A piezo stack pushes rearward on a fixed abutment through this piece, which must stay on the stack. The stack's rear face is the datum.
- Stack end: 5 ±0.1 mm square, to be centred; its sides may be touched only on the last 0.3 mm.
- Abutment: flat face 1.5 mm behind, with a 90 degree cup 3.2 mm across at its mouth. The stack must be able to rock in it by 0.5 mrad.
- Two insulated leads pass on opposite sides, 2.95 mm from the axis, in holes of 1.1 mm in the abutment. They must not be pinched.
- A screw with a ball turns against the stack's front, touching on a 1.41 mm circle. The rear seat must keep the stack from turning with it.
- Bore round it all: Ø8.2.
- Thrust up to 210 N; -20 to 80 °C; 500 a year.

The piece has to pass thrust, rock, and resist the twist of the front screw. A ball of 2 mm radius does all three. It touches the cup on a 2.83 mm circle, twice the front ball's, so with equal thrust and friction it holds twice the torque.

The ball's centre lies only 0.27 mm behind the stack, inside the disc, which keeps the piece short. The disc is 1.2 mm thick behind the stack and leaves 0.3 mm of air to the abutment, ample for rocking.

The rim is 7.8 mm across, with a recess of 7.25 mm and 0.3 mm depth that takes the corners of the largest stack, 7.21 mm. The stack is bonded in. Two open ways, 2 mm wide, start at the stack's sides and let the leads through.

It is turned from 440C and hardened. The ways are then wire-cut and the ball is ground.

The part in FreeCAD (millimetres):

```python
"""Rear pad."""

from math import sqrt

import FreeCAD as App
import Part
from FreeCAD import Vector

REARWARD = Vector(1, 0, 0)
body_len = 32
stack_x = 5.5
stack_w = 5
stack_len = 18
pad_d = 7.8
rear_pad_t = 1.2
lead_slot_w = 2
recess_d, recess_depth = 7.25, 0.3  # centres the corners of the stack's passive ends, 5 +-0.1 square
rear_ball_r = 2
rear_cup_d = 3.2
rear_pad_x = stack_x + stack_len
post_depth = 7
abutment_x = body_len - post_depth
rear_ball_x = abutment_x + rear_cup_d / 2 - rear_ball_r * sqrt(2) - rear_pad_x


def ball_end(x, r):
    """Half a ball about x on the axis, facing rearward."""
    return Part.makeSphere(r, Vector(x, 0, 0), REARWARD, 0, 90, 360)


front = Vector(-recess_depth, 0, 0)
pad = Part.makeCylinder(pad_d / 2, recess_depth + rear_pad_t, front, REARWARD)
pad = pad.cut(Part.makeCylinder(recess_d / 2, recess_depth, front, REARWARD))
pad = pad.fuse(ball_end(rear_ball_x, rear_ball_r))

# ways for the two leads, round at the inner end and open at the rim
slot_z = stack_w / 2 + lead_slot_w / 2
slot = Part.makeCylinder(lead_slot_w / 2, 2 * rear_pad_t, Vector(-rear_pad_t, 0, slot_z), REARWARD)
slot = slot.fuse(Part.makeBox(2 * rear_pad_t, lead_slot_w, lead_slot_w,
                              Vector(-rear_pad_t, -lead_slot_w / 2, slot_z)))
for angle in (0, 180):
    pad = pad.cut(slot.rotated(Vector(0, 0, 0), REARWARD, angle))

result = pad.removeSplitter()
Part.show(result)
```
